- This is the rear wall of a welded carriage box. It closes the box, holds the lid's rear edge and backs up a bumper bar.
- Datum: middle of the box, its lower edge, the wall's outer face.
- Side plates: inner faces 764 mm apart, 210 mm high; the wall is joined to both.
- Lid: lies on top at 210 mm, with M6 screws from above at 0 and ±355 mm, 19 mm in from the outer face. There is no room for a spanner beneath.
- Bumper bar: two M8 bolts at ±250 mm, 152 mm up. In a collision it pushes inward with 2,020 N in all.
- Cables and a hose pass through an oval grommet for a 70 x 40 mm opening, centred 90 mm up.
- 40 pieces a year.

The wall is one 3 mm S235 sheet, laser cut, with its top edge folded inward. That 32 mm flange gives the lid a seat and stiffens the edge nearest the bumper bar. At 764 mm long the sheet fits between the side plates and is welded to them, so the bumper's push passes into them through the welds.

Three 8.7 mm holes in the flange take pressed-in M6 nuts, because nobody can hold a loose nut under the lid. The bumper bar gets two 9 mm holes. The cable opening is a 70 x 40 mm slot with round ends, which suits the grommet.

The wall is powder coated after welding, with the nut seats masked.

The part in build123d (millimetres):

```python
"""Rear wall. The outside lies on x = 0, with x pointing into the box, and the middle on y = 0; z is the height above the floor, and the lower edge lies at z = 2100."""

from build123d import *

MEDIUM = 3
CLEAR = {4: 4.5, 5: 5.5, 6: 6.6, 8: 9, 10: 11, 12: 13.5}  # ISO 273 medium
CAR_HALF = 385
CAR_IN = 382
CAR_Z = 2100
CAR_TOP = 2310
COVER_SCREW_X = 366
COVER_SCREW_YS = (-355, 0, 355)
WALL_FLANGE = 32
WINDOW_Z = 2190
WINDOW_W = 70
WINDOW_H = 40
BAR_BOLT_Z = 2252
GUIDE_BOLTS_Y = (-250, 250)
X = Vector(1, 0, 0)
Z = Vector(0, 0, 1)


def at_x(x):
    return Plane.YZ.offset(x)


def at_z(z):
    return Plane.XY.offset(z)


def block(xs, ys, zs, mode=Mode.ADD):
    """A box between two values on each axis."""
    with Locations(tuple(sum(v) / 2 for v in (xs, ys, zs))):
        Box(*(abs(b - a) for a, b in (xs, ys, zs)), mode=mode)


def pierce(plane, d, points, reach, slot=0, turn=0):
    """Holes, or slots of that length between centres, that reach so far to both sides of the plane."""
    with BuildSketch(plane) as cut:
        with Locations(*points):
            SlotCenterToCenter(slot, d, rotation=turn) if slot else Circle(d / 2)
    extrude(cut.sketch, reach, both=True, mode=Mode.SUBTRACT)


def fold(at, out, up, width, height, t, radius=0):
    """A square bend and its flange. at: the middle of the edge, on the outer face; the flange's outside lies one outer radius further out."""
    inner = radius or t
    outer = inner + t
    with BuildSketch(Plane(at, x_dir=out, z_dir=out.cross(up))) as section:
        with Locations((0, outer)):
            Circle(outer)
            Circle(inner, mode=Mode.SUBTRACT)
        Rectangle(outer, outer, align=Align.MIN, mode=Mode.INTERSECT)
        with Locations((inner, outer)):
            Rectangle(t, height - outer, align=Align.MIN)
    extrude(section.sketch, width / 2, both=True)


CLINCH_HOLE = 8.7
bolts = [(y, BAR_BOLT_Z) for y in GUIDE_BOLTS_Y]
earth = None

t = MEDIUM
with BuildPart() as wall:
    block((0, t), (-CAR_IN, CAR_IN), (CAR_Z, CAR_TOP - 2 * t))
    fold((0, 0, CAR_TOP - 2 * t), Z, X, 2 * CAR_IN, WALL_FLANGE, t)
    pierce(at_z(CAR_TOP), CLINCH_HOLE, [(CAR_HALF - COVER_SCREW_X, y) for y in COVER_SCREW_YS], t)
    pierce(at_x(0), WINDOW_H, [(0, WINDOW_Z)], t, slot=WINDOW_W - WINDOW_H)
    pierce(at_x(0), CLEAR[8], bolts, t)
    if earth:
        pierce(at_x(0), CLEAR[6], [earth], t)

result = wall.part
```
